On top of a lifting arm's column stands an upright steel slab, 176 mm wide, 40 mm thick and 378 mm high, that carries the arm's pivots. It is welded to a 235 mm square foot plate, whose rear edge lies 62.5 mm behind the slab's back. The arm pulls the slab forward with about 3.5 kN m. Two identical stiffeners are wanted behind it, 40 mm to each side of the middle, which is 60 a year. A warning light's bracket, 95 mm wide, is carried on their rear edges near the top. Screw ends come up flush through the foot plate 41 mm behind the slab, in the middle and 80 mm to either side. The arm works indoors.

Alone, the slab is only 40 mm deep in the direction in which it is pulled. Ribs behind it make the section 102 mm deep, and its second moment of area grows from 0.94 to 5.4 million mm⁴.

Each is a plain 62 x 378 mm strip of 15 mm S235, laser-cut and welded to slab and foot. The width brings it to half a millimetre short of the foot plate's edge. It keeps that width up to the top, because the light's bracket needs a straight upright edge there, and 95 mm of bracket just covers both ribs. The lower inner corner is cut off by 12 mm for the weld between slab and foot.

The part in build123d (millimetres):

```python
"""Fork rib."""

from build123d import *

PLATE = 15
TOP_Z = 2202
CORE_TOP = 2595
CORE_RIB = 62
CUT = Mode.SUBTRACT
CORE_FOOT = TOP_Z + PLATE


def outline(points):
    """A face through points (x, y); a third number rounds that corner."""
    face = Face(Wire.make_polygon([Vector(*p[:2]) for p in points]))
    for p in points:
        if len(p) > 2:
            face = face.fillet_2d(p[2], [face.vertices().sort_by_distance(Vector(*p[:2]))[0]])
    return face if face.normal_at().Z > 0 else -face


def plain_plate(points, thickness, holes=()):
    """A laser-cut plate with round holes (diameter, places)."""
    with BuildPart() as plate:
        with BuildSketch():
            add(outline(points))
            for d, places in holes:
                with Locations(*places):
                    Circle(d / 2, mode=CUT)
        extrude(amount=thickness)
    return plate.part


height = CORE_TOP - CORE_FOOT

result = plain_plate([(12, 0), (CORE_RIB, 0), (CORE_RIB, height), (0, height), (0, 12)], PLATE)
```
